Design the free-running front wheel of a robotic mower. Its axle lies 40 mm above the ground, in a swivelling fork with 33 mm between the cheeks and a roof 43.5 mm above the axle. The fork's stem stands 25 mm ahead of the axle, and its boss, 15.1 mm across at the lower end, hangs under the roof down to 37.5 mm above the axle. It turns on two bought bronze bushes, 8 mm bore and 12 mm outside, each with 6 mm in its seat and a flange 16 mm across and 2 mm thick. The wheel swivels on the spot on soft lawn, and takes 160 N straight back when it meets a kerb. Clippings, mud and water are always there. Each mower has two, so 16,000 a year.

Grass must not stick and the turf must not tear, so the tread is smooth polypropylene and crowned by 0.6 mm from edge to middle, without lugs. The diameter follows from the axle's height: 80 mm, which leaves 3.5 mm under the fork's roof. The stem's boss comes closer: its lower edge lies 25 - 15.1 / 2 = 17.45 mm ahead of the axle and 37.5 mm above it, so sqrt(17.45² + 37.5²) = 41.4 mm away, and the gap there is only 1.4 mm. The wheel turns clear of it, but mud and clippings can pack there first.

The wheel is 28 mm wide. With both bush flanges that makes 32 mm, and 1 mm of play between the cheeks. Width helps on soft ground, so I use all there is.

A single 2.8 mm web in the middle joins hub and rim. Both sides are then alike, and the mould is two equal halves that part in the middle of the tread, with no slide. The bush seat is reamed right through to 11.92 mm after moulding, so both bushes are in line and hold by a light press. They see only 160 / (2 x 8 x 6) = 1.7 MPa.

The model, in CadQuery:

```python
"""Castor wheel."""

import math
import cadquery as cq

BUSH_SEAT_D = 11.92
CASTOR_R = 40
CASTOR_W = 28

w = CASTOR_W / 2
seat_r = BUSH_SEAT_D / 2
lead_in = 0.5

# The crown of the tread: an arc of radius 30 blends each sloping shoulder into the flat
slope = math.atan2(0.6, w - 3)
bend = 30 * math.tan(slope / 2)
shoulder_r = CASTOR_R - bend * math.sin(slope)
shoulder_z = 3 + bend * math.cos(slope)

# A profile of (radius, z), turned about the z axis.
# The bush seat is reamed right through, with a lead-in at each end.
wheel = (
    cq.Workplane("XZ")
    .moveTo(seat_r, w - lead_in)
    .lineTo(seat_r + lead_in, w)
    .lineTo(8.6, w)
    .lineTo(8.8, 1.4)
    .lineTo(CASTOR_R - 3.3, 1.4)
    .lineTo(CASTOR_R - 3.1, w)
    .lineTo(CASTOR_R - 0.6, w)
    .lineTo(shoulder_r, shoulder_z)
    .tangentArcPoint((CASTOR_R, 3 - bend), relative=False)
    .lineTo(CASTOR_R, bend - 3)
    .tangentArcPoint((shoulder_r, -shoulder_z), relative=False)
    .lineTo(CASTOR_R - 0.6, -w)
    .lineTo(CASTOR_R - 3.1, -w)
    .lineTo(CASTOR_R - 3.3, -1.4)
    .lineTo(8.8, -1.4)
    .lineTo(8.6, -w)
    .lineTo(seat_r + lead_in, -w)
    .lineTo(seat_r, lead_in - w)
    .close()
    .revolve(360, (0, 0, 0), (0, 1, 0))
)

# Where the web meets the hub and the rim
wheel = (
    wheel.edges("%CIRCLE")
    .filter(lambda e: abs(abs(e.Center().z) - 1.4) < 0.01)
    .fillet(0.8)
)

# The outer corners of the rim
wheel = (
    wheel.edges("%CIRCLE")
    .filter(lambda e: abs(e.radius() - (CASTOR_R - 0.6)) < 0.01)
    .fillet(0.6)
)

result = wheel
```
